Seal a suction motor to the plate it hangs from. The plate is flat stainless steel with a 28 mm air hole. The motor's housing is 122 mm in diameter. Its top face is flat from 36 mm, where the inlet recess ends, out to 114 mm, and is concentric with the hole.

Three screws on a radius of 50 mm, at 30, 150 and 270 degrees, pull the motor up. Each runs in a steel sleeve 8 mm in diameter, and the sleeves stop the faces 4 mm apart. The air inside is damp and up to 12 kPa below the room's. The seal carries no weight. It goes in before the motor, and 300 are needed a year.

The sleeves fix the gap at 4 mm, so the seal only has to fill it. Soft closed-cell foam, 6 mm thick when free, is squeezed by a third. That takes up unevenness in both faces without holding the motor off its sleeves. Open cells would let air through.

The ring runs from 28 mm, the size of the plate's hole, to 118 mm, so it covers the whole flat face and leaves a long path for any leak. Three 8.5 mm holes let the sleeves pass with a quarter millimetre to spare all round, and 4.75 mm of foam remains outside them. The whole outline is flat, so one stroke of a simple knife die cuts it from sheet.

The part in CadQuery (millimetres):

```python
"""Fan gasket. Closed-cell foam, drawn free: the motor squeezes it by a third, and seats on its spacers."""

import cadquery as cq

PIPE = (28, 32)
FAN = (122, 60, 90, 100)
FAN_BOLTS = 50
FAN_GASKET = 6
FAN_SPACER = 8

gasket = (
    cq.Workplane("XY")
    .circle((FAN[0] - 4) / 2)
    .circle(PIPE[0] / 2)
    .polarArray(FAN_BOLTS, 30, 360, 3)
    .circle((FAN_SPACER + 0.5) / 2)
    .extrude(FAN_GASKET)
)

result = gasket
```
